- Spans a square frame and holds the vertical pivot of a gimbal at its middle. One sits below the gimbal and one above.
- Between two side rails whose facing sides are 1,000 mm apart. An M8 screw comes through each side rail on this member's centreline and reaches 18 mm into it.
- Datum for the pivot: mid-length, on the face toward the gimbal. The pivot stub has a 37 mm flat base, a pilot 13.9 mm in diameter and 2.5 mm long, and an M8 thread in the pilot.
- The stub is held from the opposite face, where no screw head may stand out.
- Worst load: 76 N of gimbal and 50 N from a hand, downward at mid-length.
- Brackets and a floor panel attach along it with slot-8 nuts.
- 20 a year, for indoor use.

Slotted 40 x 40 mm aluminium extrusion takes the slot nuts anywhere and is stiff enough. With a second moment of area of about 84,000 mm⁴, 126 N at the middle of 1,000 mm bends it by roughly 0.5 mm.

It is sawn to 1,000 mm, and the bore at each end is tapped M8, 22 mm deep, for the 18 mm of screw.

At mid-length a 9 mm hole goes right through. From the far face a 14 mm counterbore, 13 mm deep, seats the screw head on the core, below the surface. On the gimbal's side a 14 mm recess, 2.5 mm deep, is cut in the lips of the slot. It centres the 13.9 mm pilot; without it the stub could sit off centre by the 0.5 mm of play round its screw.

CAD program (build123d, mm):

```python
"""Cross rail. Carries a yaw stub, whose pilot sits in the lips of its slot.

The origin is the member's centre. The gimbal is on the -x side, so the pivot's datum is at x = -20.
"""

import math
from build123d import *

DOWN = (Align.CENTER, Align.CENTER, Align.MAX)
CLEAR = {2.5: 3.0, 3: 3.4, 4: 4.5, 5: 5.5, 6: 6.6, 8: 9.0}  # clearance holes
PROFILE, PROFILE_R = 40, 3
SLOT, SLOT_LIP, SLOT_ROOM = 8.2, 2.5, 20
PROFILE_CORE, PROFILE_BORE, PROFILE_WEB, PROFILE_VOID = 14, 6.8, 1.8, 6.4
OPENING = 1000
END_THREAD, FRAME_COUNTERBORE = 22, 14
PILOT_L = SLOT_LIP


def profile_section():
    face, core, web = PROFILE / 2, PROFILE_CORE / 2, PROFILE_WEB / math.sqrt(2)
    half = [(core, core - web), (SLOT_ROOM / 2 + web, SLOT_ROOM / 2), (face - SLOT_LIP, SLOT_ROOM / 2), (face - SLOT_LIP, SLOT / 2), (face + 1, SLOT / 2)]
    with BuildSketch() as section:
        RectangleRounded(PROFILE, PROFILE, PROFILE_R)
        with PolarLocations(0, 4):
            Polygon(*[(x, -y) for x, y in half], *half[::-1], align=None, mode=Mode.SUBTRACT)
        apart = PROFILE - 2 * PROFILE_WEB - PROFILE_VOID
        with GridLocations(apart, apart, 2, 2):
            RectangleRounded(PROFILE_VOID, PROFILE_VOID, PROFILE_R - PROFILE_WEB, mode=Mode.SUBTRACT)
        Circle(PROFILE_BORE / 2, mode=Mode.SUBTRACT)
    return section.sketch


def extrusion(length, tapped, cross_holes=()):
    """A frame member along z about its middle: M8 in both ends, counterbored holes from its +x face."""
    section = profile_section()
    with BuildPart() as member:
        extrude(section, length / 2, both=True)
        if tapped:
            with Locations(Pos(0, 0, length / 2), Rot(180, 0, 0) * Pos(0, 0, length / 2)):
                Cylinder(8 / 2, END_THREAD, align=DOWN, mode=Mode.SUBTRACT)
        for z in cross_holes:
            with Locations(Pos(PROFILE / 2, 0, z) * Rot(0, 90, 0)):
                CounterBoreHole(CLEAR[8] / 2, FRAME_COUNTERBORE / 2, (PROFILE - PROFILE_CORE) / 2, PROFILE)
    return member.part


Z_TO_X = Rot(0, 90, 0)

member = extrusion(OPENING, tapped=True, cross_holes=(0,))
with BuildPart() as rail:
    add(member)
    with Locations(Pos(-PROFILE / 2, 0, 0) * Z_TO_X):
        Hole(FRAME_COUNTERBORE / 2, PILOT_L)

result = rail.part
```
